The cap closes the spinning bell of an outer-rotor motor and carries the propeller's hub. Heights are measured down from the hub's seat, on the motor's axis. An 8.03 mm shaft is pressed in from above, and its head rests on the seat. The inner ring of a bearing, 11.5 mm outside, lies 10 mm down; the cap must touch that ring alone. A fixed lip of 16.5 mm bore surrounds it from 8.5 mm down. Windings reach up to 5.8 mm below the seat. The magnet ring, 72 outside and 68 bore, has its top edge 2 mm down and must run true to the shaft. Four M3 hub screws stand at ±6 by ±13.5 mm. Loads are 111 N of lift and 3.4 N m at up to 6,200 rpm. Spray reaches it. We need 2,400 a year.

Running true matters most at 6,200 rpm, so the bore and the magnet ring's spigot are turned in one chucking from 6061-T6 bar. The four M3 threads follow in a jig.

The spigot is 68.08 mm, a press fit in the ring's 68 mm bore, and 2.5 mm long. Above it a 2 mm lid covers the ring's edge out to 72 mm. Inside the spigot the disc is 4.5 mm thick, which gives the screws thread and still clears the windings by 1.3 mm.

In the middle a boss reaches down 10 mm to the bearing. Its end is 11.2 mm across, so it presses on the inner ring only and passes the fixed lip freely. It widens to 17.2 mm where it meets the disc. The 8 mm bore grips the shaft with 0.03 mm of interference. The outside is anodised against spray.

The model, in CadQuery:

```python
"""Bell cap. z points up along the motor's axis, and the hub's seat is at z = 41."""

import cadquery as cq

LEAD_IN = 0.5  # at the upper mouth of the bore
POST_TOP = 32.5
SHAFT_D = 8
BEARING_TOP = 31
BELL_D = 72
BELL_BORE = 68
BELL_TOP = 41
BELL_LID = 2
BELL_SPIGOT = 36.5
BELL_SPIGOT_D, BELL_BOSS_D, BELL_CONE_D, BELL_EDGE = BELL_BORE + 0.08, 11.2, 17.2, 1.5
HUB_SCREWS = [(x, y) for x in (-6, 6) for y in (-13.5, 13.5)]


spigot, boss, lid = BELL_SPIGOT_D / 2, BELL_BOSS_D / 2, BELL_TOP - BELL_LID
body = (
    cq.Workplane("XZ")
    .polyline([
        (SHAFT_D / 2, BEARING_TOP),
        (boss, BEARING_TOP),
        (boss, POST_TOP + 1),
        (BELL_CONE_D / 2, BELL_SPIGOT),
        (spigot - 0.4, BELL_SPIGOT),
        (spigot, BELL_SPIGOT + 0.4),
        (spigot, lid),
        (BELL_D / 2, lid),
        (BELL_D / 2, BELL_TOP),
        (SHAFT_D / 2 + LEAD_IN, BELL_TOP),
        (SHAFT_D / 2, BELL_TOP - LEAD_IN),
    ])
    .close()
    .revolve(360, (0, 0), (0, 1))
    .faces(">Z")
    .edges(cq.selectors.RadiusNthSelector(-1))
    .fillet(BELL_EDGE)
)

result = (
    body.faces(">Z")
    .workplane(origin=(0, 0, BELL_TOP))
    .pushPoints(HUB_SCREWS)
    .hole(2 * 1.5)
)
```
